A search robot's detector head slides on this piece, which also holds the search coil. 10 a year, dry indoor floors.

Datum: head centre at the platform's underside; the wheels are toward plus x. The floor is 36.9 mm below. Four 2.2 mm tapping screws, 8 mm long, come down through the 1.6 mm platform on a 73 mm circle at 45, 137, 223 and 315 degrees. Solder tails hang up to 2 mm below the platform on the plus x side, within 22 mm of the centre line.

The coil's carrier has a flat underside 46 mm across, to sit 25.9 mm below the platform, and widens to 50 mm 1.6 mm higher. Its centre has a D-shaped socket 8.5 mm across and 1.85 mm deep, flat 3.25 mm toward plus x. A nylon M3 screw reaches 4 mm below the underside.

The head weighs 1.6 N on the floor and is dragged in every direction. Apart from those four screws, no metal is allowed here.

Dragging in every direction calls for a round underside with no leading edge. I use part of an 85 mm ball that touches the floor at its lowest point, with two flats 76 mm apart.

PA12 slides well, is invisible to the coil and can be powder-printed, so ten a year need no mould and the mounts come in one piece with the shell. The wall is 3 mm, and 2.2 mm at the flats.

Four lugs rise from the shell to the platform, with 1.7 mm pilot holes 7.5 mm deep for the screws. The rim stays 0.2 mm lower, so only the lugs bear. On the plus x side it dips to 2.2 mm below the platform, to clear the solder tails.

In the middle a 14 mm boss carries the coil at its height. A D-shaped key, 8 mm across and 1.6 mm high, centres the carrier and sets its angle. The M3 hole through the key is printed at core size and then tapped.

The model, in build123d:

```python
"""Bowl. The skid, in one piece with its four lugs and the seat of the coil former."""

import math
from build123d import *

deck_z = 38.5
board_t = 1.6
lead_in = 0.3
boom_w = 44
bowl_r, bowl_w, bowl_wall, flat_wall, flat_lean = 42.5, 76, 3, 2.2, 3
rim_z = deck_z - board_t
rim_gap, rim_relief = 0.2, 2.2  # the lugs bear on the platform, and the rim dips under the solder tails
lug_circle, lug_angles = 73, (45, 137, 223, 315)
lug_w, lug_inner_r, lug_corner, lug_pilot_d, lug_pilot_depth = 8, 32.5, 2, 1.7, 7.5
seat_boss_d = 14
key_d = 8
key_flat = 3
key_h = 1.6
seat_drill_depth = 7.6
former_foot_d = 46
former_gap = 0.5
thread_pitch = {1.6: 0.35, 2: 0.4, 2.5: 0.45, 3: 0.5}
hanging = (Align.CENTER, Align.CENTER, Align.MAX)
former_z = bowl_r - math.sqrt((bowl_r - bowl_wall - former_gap) ** 2 - (former_foot_d / 2) ** 2)


def polar(r, angle):
    return r * math.cos(math.radians(angle)), r * math.sin(math.radians(angle))


def section(*points):
    """Half the section of a round piece, as (radius, z)."""
    with BuildSketch(Plane.XZ, mode=Mode.PRIVATE) as half:
        Polygon(*points, align=None)
    return half.sketch


def blind_hole(d, depth, angle=118):
    return section((0, 0), (0, -depth - d / 2 / math.tan(math.radians(angle / 2))), (d / 2, -depth), (d / 2, 0))


def turned(half_section):
    with BuildPart(mode=Mode.PRIVATE) as tool:
        revolve(half_section, Axis.Z)
    return tool.part


def bowl_form(radius, half_width, top):
    """A ball's cap with two flats; z = 0 is the platform's underside."""
    with BuildPart(mode=Mode.PRIVATE) as form:
        with Locations((0, 0, bowl_r - rim_z)):
            Sphere(radius)
        split(bisect_by=Plane.XY.offset(top), keep=Keep.BOTTOM)
        across, down = polar(1, flat_lean)
        for side in (1, -1):
            split(bisect_by=Plane((0, side * half_width, 0), z_dir=(0, side * across, -down)), keep=Keep.BOTTOM)
    return form.part


def bowl_lugs():
    with BuildPart(mode=Mode.PRIVATE) as lugs:
        with BuildSketch():
            with Locations([Rot(0, 0, angle) * Pos(lug_inner_r, 0) for angle in lug_angles]):
                RectangleRounded(bowl_r - lug_inner_r + lug_corner, lug_w, lug_corner, align=(Align.MIN, Align.CENTER))
        extrude(amount=-rim_z)
        with Locations((0, 0, bowl_r - rim_z)):
            Sphere(bowl_r - bowl_wall / 2, mode=Mode.INTERSECT)
    return lugs.part


def key_outline(play):
    with BuildSketch(mode=Mode.PRIVATE) as outline:
        Circle(key_d / 2 + play)
        with Locations((key_flat + play, 0)):
            Rectangle(key_d, key_d, align=(Align.MIN, Align.CENTER), mode=Mode.SUBTRACT)
    return outline.sketch


seat_z = former_z - rim_z
with BuildPart() as bowl:
    add(bowl_form(bowl_r, bowl_w / 2, -rim_gap))
    add(bowl_form(bowl_r - bowl_wall, bowl_w / 2 - flat_wall, 1), mode=Mode.SUBTRACT)
    Box(2 * bowl_r, boom_w, rim_relief, align=(Align.MIN, Align.CENTER, Align.MAX), mode=Mode.SUBTRACT)
    add(bowl_lugs())
    with Locations([polar(lug_circle / 2, angle) for angle in lug_angles]):
        add(turned(blind_hole(lug_pilot_d, lug_pilot_depth)), mode=Mode.SUBTRACT)
    with Locations((0, 0, seat_z)):
        Cylinder(seat_boss_d / 2, former_z - bowl_wall / 2, align=hanging)
    with BuildSketch(Plane.XY.offset(seat_z)):
        add(key_outline(0))
    extrude(amount=key_h)
    chamfer(bowl.edges().filter_by_position(Axis.Z, seat_z + key_h - 0.01, seat_z + key_h + 0.01).filter_by(lambda edge: abs(edge.center().Y) < key_d), lead_in)
    with Locations((0, 0, seat_z + key_h)):
        add(turned(blind_hole(3 - thread_pitch[3], seat_drill_depth)), mode=Mode.SUBTRACT)  # printed at the core size, and tapped M3

result = bowl.part
```
